The body of a miniature air gripper holds its cylinder, jaws and linkage. Datum: middle of the base; x toward the port, z up.

- Piston: 7 mm, axis at z 5. Its spring seats at x -4; a 5.5 mm shank runs on to the far end. Port end: 8 mm plug, 2.1 mm deep.
- End plates at x ±14, each with four M2 screws (y ±6.5, z 10.5; y ±5, z 1.5) that reach 3.3 mm into the body. They must be located without relying on the screws.
- Jaws: 13 mm wide, undersides at z 12.8.
- Lever: 1.5 mm thick, under the jaws, on a 2.52 mm pivot, pressed in at x 0, y 0. Pins sweep a 5.5 mm radius round it.
- Rocker: 2 mm thick, on a 2.02 mm cross pin at x -9.25, z 10.5, swinging 25° either way down to the shank.
- A 4 mm round switch at z 5 on the -y side.
- Bracket: M3 screws and 2 mm dowels in the base.
- Air at 0.6 MPa; width up to 20 mm; 3,000 a year.

Channel and switch groove run the full length, so I cut the body from an extruded 6061 profile, machine the rest and anodise it. It is 18 mm wide and 19 mm high.

The 14 mm channel gives the jaws 0.5 mm a side, and its floor at z 12.5 clears them by 0.3 mm. The lever lies flush in a recess 11.2 mm across, which clears the sweeping pins by 0.1 mm. A 2.2 mm slot lets the rocker down into the shank's guide.

The groove is 4.3 mm round and leaves 1.35 mm to the bore. M3 threads on that side would cut into it, so both sit at y 6. The dowel holes are only 2 mm deep, which keeps them clear of bore and groove.

A 9 x 2 mm key on each end locates its plate. The cross pin is pressed in from the side to a step, with a 1.5 mm hole behind it for a punch. At the far end the upper screw holes run into this cross hole, 3.6 mm down on the -y side and 4 mm down on the other, 0.3 and 0.7 mm beyond the screws' tips. A small vent lets the spring's room breathe.

The part in CadQuery (millimetres):

```python
"""Body. Origin in the middle of the base."""

import math
import cadquery as cq

BORE_D = 7
STROKE = 2.5
PIN_D = 2  # holes of the rocker pin and the bracket's dowels, reamed H7
REAM_STOCK = 0.2  # on the diameter
PIN_LEAD = 0.15  # lead-in of dowels and their holes
EDGE_BREAK = 0.15
BODY_L = 28
BODY_W = 18
BODY_H = 19
CORNER = 0.5  # chamfer on the long edges, carried on through the plates
CHANNEL_W = 14
FLOOR_Z = 12.5
FLOOR_R = 0.5
BORE_Z = 5
BORE_LEAD = 0.3  # length of the 30 degree lead-ins that the seals pass
BORE_END_X = -4  # the cylinder's floor, on which the spring sits
REAM_SHORT = 0.5  # a reamer stops so far from a hole's floor
GUIDE_D = 5.5  # beyond the cylinder, for the piston's shank
PLUG_SEAT_D = 8
PLUG_SEAT_L = 2.1
GROOVE_D = 4.3  # C-slot for a round 4 mm cylinder switch
GROOVE_MOUTH = 3.5
GROOVE_Y = -7
RECESS_D = 11.2  # room for the lever
SLOT_L = 8  # room for the rocker
VENT_D = 1.2  # from the spring room up into the lever's recess
VENT_X = -3
MOUNT_D = 3  # M3 x 0.5 mounting holes in the base
MOUNT_DEPTH = 4
MOUNT_SINK_D = 3.3
MOUNT_PITCH = 10
MOUNT_Y = 6  # behind the bore, clear of the switch groove
LOCATE_PITCH = 9  # two 2 H7 holes across the base take the bracket's dowels
LOCATE_DEPTH = 2
KEY_L = 9  # a key on each end face locates and clocks the plate
KEY_W = 2
KEY_H = 0.7
KEY_LEAD = 0.2
RUNOUT = 0.8  # drilled beyond a blind thread or seat
DRILL_POINT = 140
THREAD_PITCH = {2: 0.4, 3: 0.5}  # ISO coarse
SCREW_D = 2
SCREW_TAP_DEPTH = 4.5
UPPER_SCREWS = (6.5, 10.5)  # half pitch, height
LOWER_SCREWS = (5, 1.5)
SCREW_SPOTS = [(side * y, z) for y, z in (UPPER_SCREWS, LOWER_SCREWS) for side in (-1, 1)]
KEY_Z = UPPER_SCREWS[1]
JAW_GAP = 16  # open
LEVER_T = 1.5
PIVOT_D = 2.5  # its hole, reamed H7
PIVOT_SEAT = 2.1  # down to a step that keeps the pivot out of the bore
RECESS_Z = FLOOR_Z - LEVER_T
ROCKER_LONG = 5.5  # from its pivot down to the piston's axis
ROCKER_T = 2
ROCKER_SIDE_PLAY = 0.2  # in the body's slot and in the piston's clevis
ROCKER_PIN_L = 8
ROCKER_PIN_WAY_D = 2.3  # it goes in from the side, under the label
ROCKER_PIN_SINK_D = 2.7
KNOCK_OUT_D = 1.5  # behind it, for a punch
SOCKET_X = 2.5  # from the gripping face to the middle of the head's socket
SLOT_W = ROCKER_T + ROCKER_SIDE_PLAY
ROCKER_X = STROKE / 2 - JAW_GAP / 2 - SOCKET_X
ROCKER_Z = BORE_Z + ROCKER_LONG
ON_BASE = (True, True, False)


def tap_drill(d):
    return d - THREAD_PITCH[d]


def turned(outline):
    """A round piece, from its half section [(radius, z), ...] revolved about Z."""
    return cq.Workplane("XZ").polyline(outline).close().revolve(360, (0, 0, 0), (0, 1, 0))


def blind_hole(d, depth, drill_d, runout=RUNOUT, lead=0):
    """A tapped or reamed hole that runs down from z = 0, with its run-out, the drill's point and a 45 degree lead-in."""
    core, drilled = drill_d / 2, depth + runout
    point = core / math.tan(math.radians(DRILL_POINT / 2))
    mouth = [(d / 2 + lead, 0), (d / 2, -lead)] if lead else [(d / 2, 0)]
    return turned([(0, 0), *mouth, (d / 2, -depth), (core, -depth), (core, -drilled), (0, -drilled - point)])


def placed(hole, origin, outward):
    """The hole's solid with its mouth at origin, facing outward."""
    return hole.val().moved(cq.Location(cq.Plane(origin=origin, normal=outward)))


def body_block():
    """The extruded section, without the bore."""
    channel = (
        cq.Workplane("XY")
        .box(BODY_L, CHANNEL_W, BODY_H, centered=ON_BASE)
        .edges("|X")
        .fillet(FLOOR_R)
        .translate((0, 0, FLOOR_Z))
    )
    groove = cq.Workplane("YZ", origin=(0, GROOVE_Y, BORE_Z)).circle(GROOVE_D / 2).extrude(BODY_L / 2, both=True)
    mouth = cq.Workplane("XY").box(BODY_L, GROOVE_D, GROOVE_MOUTH).translate((0, GROOVE_Y - GROOVE_D / 2, BORE_Z))
    return (
        cq.Workplane("XY")
        .box(BODY_L, BODY_W, BODY_H, centered=ON_BASE)
        .edges("|X")
        .chamfer(CORNER)
        .cut(channel)
        .cut(groove)
        .cut(mouth)
    )


end, flare = BODY_L / 2, BORE_LEAD * math.tan(math.radians(30))
guide, drilled, bore, seat = GUIDE_D / 2, (BORE_D - REAM_STOCK) / 2, BORE_D / 2, PLUG_SEAT_D / 2
reamed, step = BORE_END_X + REAM_SHORT, end - PLUG_SEAT_L
screw_hole = blind_hole(SCREW_D, SCREW_TAP_DEPTH, tap_drill(SCREW_D))
mount_hole = blind_hole(MOUNT_D, MOUNT_DEPTH, tap_drill(MOUNT_D), lead=(MOUNT_SINK_D - MOUNT_D) / 2)
locating_hole = blind_hole(PIN_D, LOCATE_DEPTH, PIN_D - REAM_STOCK, REAM_SHORT, PIN_LEAD)

body = body_block().faces("<X or >X").edges().chamfer(EDGE_BREAK)

# keys for the plates
keys = cq.Workplane("YZ", origin=(0, 0, KEY_Z)).slot2D(KEY_L, KEY_W).extrude(end + KEY_H, both=True)
body = body.union(keys).faces("<X or >X").edges().chamfer(KEY_LEAD)

# shank's guide, spring's seat, cylinder and plug's seat
cylinder = (
    cq.Workplane("XY", origin=(0, 0, BORE_Z))
    .polyline([
        (-end, 0), (-end, guide + EDGE_BREAK), (EDGE_BREAK - end, guide),
        (BORE_END_X - EDGE_BREAK, guide), (BORE_END_X, guide + EDGE_BREAK),
        (BORE_END_X, drilled), (reamed, drilled), (reamed, bore), (step - BORE_LEAD, bore), (step, bore + flare),
        (step, seat), (end - BORE_LEAD, seat), (end, seat + flare), (end, 0),
    ])
    .close()
    .revolve(360, (0, 0, 0), (1, 0, 0))
)
body = body.cut(cylinder)

# lever recess
body = body.cut(cq.Workplane("XY", origin=(0, 0, RECESS_Z)).circle(RECESS_D / 2).extrude(LEVER_T))

# rocker's slot, down into the guide
body = body.cut(
    cq.Workplane("XY", origin=(ROCKER_X, 0, BORE_Z)).slot2D(SLOT_L, SLOT_W).extrude(FLOOR_Z - BORE_Z)
)

# lever's pivot
pivot, pivot_core = PIVOT_D / 2, (PIVOT_D - REAM_STOCK) / 2
pivot_hole = turned([
    (0, 0), (pivot + PIN_LEAD, 0), (pivot, -PIN_LEAD), (pivot, -PIVOT_SEAT),
    (pivot_core, -PIVOT_SEAT), (pivot_core, BORE_Z - RECESS_Z), (0, BORE_Z - RECESS_Z),
])
body = body.cut(pivot_hole.translate((0, 0, RECESS_Z)))

# rocker pin, pressed to a step
way_r, sink_r = ROCKER_PIN_WAY_D / 2, ROCKER_PIN_SINK_D / 2
pin_start, pin_end = (BODY_W - ROCKER_PIN_L) / 2, (BODY_W + ROCKER_PIN_L) / 2
pin_hole = turned([
    (0, 0), (sink_r, 0), (way_r, way_r - sink_r), (way_r, -pin_start),
    (PIN_D / 2, -pin_start), (PIN_D / 2, -pin_end),
    (KNOCK_OUT_D / 2, -pin_end), (KNOCK_OUT_D / 2, -BODY_W), (0, -BODY_W),
])
body = body.cut(placed(pin_hole, (ROCKER_X, -BODY_W / 2, ROCKER_Z), (0, -1, 0)))

body = body.cut(cq.Workplane("XY", origin=(VENT_X, 0, BORE_Z)).circle(VENT_D / 2).extrude(RECESS_Z - BORE_Z))

for way in (1, -1):  # plate screws
    for y, z in SCREW_SPOTS:
        body = body.cut(placed(screw_hole, (way * end, y, z), (way, 0, 0)))

for side in (1, -1):
    body = body.cut(placed(mount_hole, (side * MOUNT_PITCH / 2, MOUNT_Y, 0), (0, 0, -1)))
    body = body.cut(placed(locating_hole, (0, side * LOCATE_PITCH / 2, 0), (0, 0, -1)))

result = body
```
